This lever links a cam at the right hip to a rod that pulls the thigh. Origin: hip axis, level with the rod's entry; z outward.

- Bearings: two, 16 × 5 mm, with 18 mm flanges seated at z = -0.1 (facing in) and z = 13.7 (facing out).
- Cam: underside at z = 4.3, 5 mm thick; its 22.2 mm hole has a flat 10.1 mm from the axis, toward +y. M3 screws on a 14.5 mm radius at 15, 135 and 255°.
- Pod: the lever leaves through a slot from z = -3.2 to +2.9; the guard above has a 36 mm opening round the hub.
- Rod: 6 mm, entering along x at (-76.8, 48.8, 0), in two bushes 8 mm across and 10 mm long. Its tip lies 27 mm deep; a 2 mm cross pin holds its 3.5 mm neck at 24 mm.

Loads are 3.1 N m about the axis and 0.9 N m across the lever. Outdoor use; 5,000 a year.

The slot is 6.1 mm high, so the shank is 5 mm thick. At 12 mm wide it sees 3,100 / 120 = 26 MPa in its plane and at most 900 / 50 = 18 MPa across it. Together that is far below the roughly 160 MPa at which A380 yields.

Die casting gives hub, shank and socket in one piece, with 2° of draft from the middle plane. The fits are machined afterwards.

The hub steps up through the guard as a 35 mm neck, which is also the cam's seat. Above it a 22 mm spigot with one flat centres and keys the cam. One 15.99 mm bore goes right through, so both bearings share a line.

The socket is 13 mm across, which leaves 2.5 mm round the bushes. Its flat floor at 27 mm sets the rod's depth. The cross pin's hole starts on a milled flat, so the drill doesn't wander, and ends in a smaller hole for knocking the pin out.

The model, in CadQuery:

```python
"""Arm right."""

from math import cos, radians, sin, sqrt, tan
import cadquery as cq

CAST_DRAFT = 2
LEAD_IN = 0.4
AXIS_Z = 13
PIVOT_BEARING, PIVOT_FLANGE = (8, 16, 5, 10.6), (18, 1.1)  # F688: bore, outside, width, inner ring; its flange
BEARING_ROWS = 11
CAM_T = 5
CAM_SCREW_R = 14.5
CAM_SCREW_ANGLES = (105, 225, 345)
BEARING_Z, BEARING_TOP = (AXIS_Z + way * (BEARING_ROWS + PIVOT_BEARING[2]) / 2 for way in (-1, 1))
ARM_Z, ARM_T, ARM_WIDTH, ARM_ROUND, HUB_R = 6.2, 5, 12, 1.2, 18
ARM_FILLET = 12
ARM_OFFSET, ARM_LENGTH, ARM_CRANK = 12, 68, 35
SOCKET_D, SOCKET_LENGTH, SOCKET_NOSE, SOCKET_DEPTH, SOCKET_BORE = 13, 28, 1.4, 27, 6.4  # the bore's flat floor sets the rod's depth
HUB_NECK, HUB_SPIGOT, HUB_FLAT, HUB_RECESS, HUB_BORE = 35, 22, 10, 18.6, 15.99  # the bore is 16 M7
SOCKET_BUSH = (6.07, 8, 10)
SOCKET_BUSH_SUNK = 0.5
SOCKET_PILOT, REAMER_ROOM = 7.8, 0.6  # drilled ahead of the reamer
KEEPER_NECK = (3.5, 3)
KEEPER_HEAD = (5.5, 1.5)
SOCKET_PIN, SOCKET_PIN_CLEAR, KNOCK_OUT, SPOT_FACE = (2, 8), 0.3, 1.5, (4, 4.5)  # ISO 8752 spring pin; its spot face, across and from the axis
SOCKET_PIN_DEPTH = SOCKET_DEPTH - KEEPER_HEAD[1] - KEEPER_NECK[1] / 2
SOCKET_PIN_OFFSET = (KEEPER_NECK[0] + SOCKET_PIN[0]) / 2 + SOCKET_PIN_CLEAR
DRILL_CONE = tan(radians(31))


def polar(radius, angle):
    return (radius * cos(radians(angle)), radius * sin(radians(angle)), 0)


ARM_PLANE = cq.Plane(origin=(0, 0, 0), xDir=polar(1, ARM_CRANK - 90), normal=(0, 0, 1))
ELBOW = ARM_PLANE.toWorldCoords((ARM_OFFSET, -ARM_LENGTH, 0))
MOUTH = ELBOW - cq.Vector(SOCKET_LENGTH, 0, 0)
CAM_SCREWS = [polar(CAM_SCREW_R, angle) for angle in CAM_SCREW_ANGLES]
SPIGOT_END, RECESS_TOP = BEARING_TOP - PIVOT_FLANGE[1] - ARM_Z, BEARING_Z + PIVOT_FLANGE[1] - ARM_Z
CAM_SEAT = AXIS_Z - CAM_T / 2 - ARM_Z
BUSHED_DEPTH = 2 * SOCKET_BUSH[2] + SOCKET_BUSH_SUNK


def hub_spigot():
    flat = (
        cq.Workplane("XY")
        .center(0, -HUB_FLAT - HUB_SPIGOT / 2)
        .rect(HUB_SPIGOT, HUB_SPIGOT)
        .extrude(SPIGOT_END)
    )
    return (
        cq.Workplane("XY")
        .circle(HUB_SPIGOT / 2)
        .extrude(SPIGOT_END)
        .cut(flat)
        .faces(">Z")
        .edges()
        .chamfer(LEAD_IN)
    )


def hub_bore():
    """The bearings' bore, with room for the inner bearing's flange and a lead-in at each end."""
    r, recess = HUB_BORE / 2, HUB_RECESS / 2
    return (
        cq.Workplane("XZ")
        .polyline([
            (0, -ARM_T),
            (recess + (RECESS_TOP + ARM_T) * tan(radians(5)), -ARM_T),
            (recess, RECESS_TOP),
            (r + LEAD_IN, RECESS_TOP),
            (r, RECESS_TOP + LEAD_IN),
            (r, SPIGOT_END - LEAD_IN),
            (r + LEAD_IN, SPIGOT_END),
            (0, SPIGOT_END),
        ])
        .close()
        .revolve(360, (0, 0), (0, 1))
    )


def hub_neck():
    """Lifts the cam through the shroud."""
    return cq.Workplane("XY").circle(HUB_NECK / 2).extrude(CAM_SEAT, taper=CAST_DRAFT)


def arm_body():
    """Hub, shank and socket, with draft from the middle plane."""
    r = SOCKET_D / 2
    inner, outer = ARM_OFFSET - ARM_WIDTH / 2, ARM_OFFSET + ARM_WIDTH / 2
    # the fillet between the hub and the shank
    fillet_x = inner - ARM_FILLET
    fillet_y = -sqrt((HUB_R + ARM_FILLET) ** 2 - fillet_x**2)
    hub_share = HUB_R / (HUB_R + ARM_FILLET)
    toward_x, toward_y = -fillet_x / (HUB_R + ARM_FILLET), -fillet_y / (HUB_R + ARM_FILLET)
    half_cos, half_sin = sqrt((1 + toward_x) / 2), toward_y / sqrt(2 * (1 + toward_x))
    shank = (
        cq.Workplane(ARM_PLANE)
        .moveTo(HUB_R, 0)
        .threePointArc((-HUB_R * cos(radians(50)), HUB_R * sin(radians(50))), (fillet_x * hub_share, fillet_y * hub_share))
        .threePointArc((fillet_x + ARM_FILLET * half_cos, fillet_y + ARM_FILLET * half_sin), (inner, fillet_y))
        .lineTo(inner, -ARM_LENGTH)
        .lineTo(outer, -ARM_LENGTH)
        .close()
        .extrude(ARM_T / 2, taper=CAST_DRAFT)
        .faces(">Z")
        .edges()
        .filter(lambda e: (e.Center() - ELBOW).Length > r)
        .chamfer(ARM_ROUND / 2)
        .mirror("XY", union=True)
    )
    nose = -SOCKET_LENGTH
    socket = (
        cq.Workplane("XY", origin=ELBOW.toTuple())
        .moveTo(r + 0.3, 0)
        .lineTo(nose, 0)
        .lineTo(nose, r - SOCKET_NOSE)
        .radiusArc((nose + 3 * SOCKET_NOSE, r), 7.5)
        .lineTo(0.3, r)
        .radiusArc((r + 0.3, 0), r)
        .close()
        .revolve(360, (0, 0), (1, 0))
    )
    return shank.union(socket)


def socket_bore():
    """The bushes' seat with its lead-in, the pilot hole and the rod's bore."""
    bush, pilot, bore = SOCKET_BUSH[1] / 2, SOCKET_PILOT / 2, SOCKET_BORE / 2
    return (
        cq.Workplane("XY", origin=MOUTH.toTuple())
        .polyline([
            (0, 0),
            (0, bush + LEAD_IN),
            (LEAD_IN, bush),
            (BUSHED_DEPTH, bush),
            (BUSHED_DEPTH, pilot),
            (BUSHED_DEPTH + REAMER_ROOM, pilot),
            (BUSHED_DEPTH + REAMER_ROOM, bore),
            (SOCKET_DEPTH, bore),
            (SOCKET_DEPTH, 0),
        ])
        .close()
        .revolve(360, (0, 0), (1, 0))
    )


def socket_pin_hole():
    # the pin's hole starts on a spot face; the pin stops on a step, and is knocked out through the smaller hole
    spot, pin, knock_out = SPOT_FACE[0] / 2, SOCKET_PIN[0] / 2, KNOCK_OUT / 2
    step = SOCKET_PIN[1] / 2
    origin = MOUTH + cq.Vector(SOCKET_PIN_DEPTH, 0, -SOCKET_PIN_OFFSET)
    return (
        cq.Workplane("XY", origin=origin.toTuple())
        .polyline([
            (0, -SPOT_FACE[1] - SOCKET_D),
            (spot, -SPOT_FACE[1] - SOCKET_D),
            (spot, -SPOT_FACE[1]),
            (pin, -SPOT_FACE[1]),
            (pin, step),
            (knock_out, step + (pin - knock_out) * DRILL_CONE),
            (knock_out, SOCKET_D / 2),
            (0, SOCKET_D / 2),
        ])
        .close()
        .revolve(360, (0, 0), (0, 1))
    )


def make_arm_left():
    cam_screws = cq.Workplane("XY").pushPoints(CAM_SCREWS).circle(1.5).extrude(CAM_SEAT, both=True)
    return (
        arm_body()
        .union(hub_neck())
        .union(hub_spigot())
        .cut(hub_bore())
        .cut(cam_screws)
        .cut(socket_bore())
        .cut(socket_pin_hole())
    )


left = make_arm_left()

result = left.mirror("XZ")
```
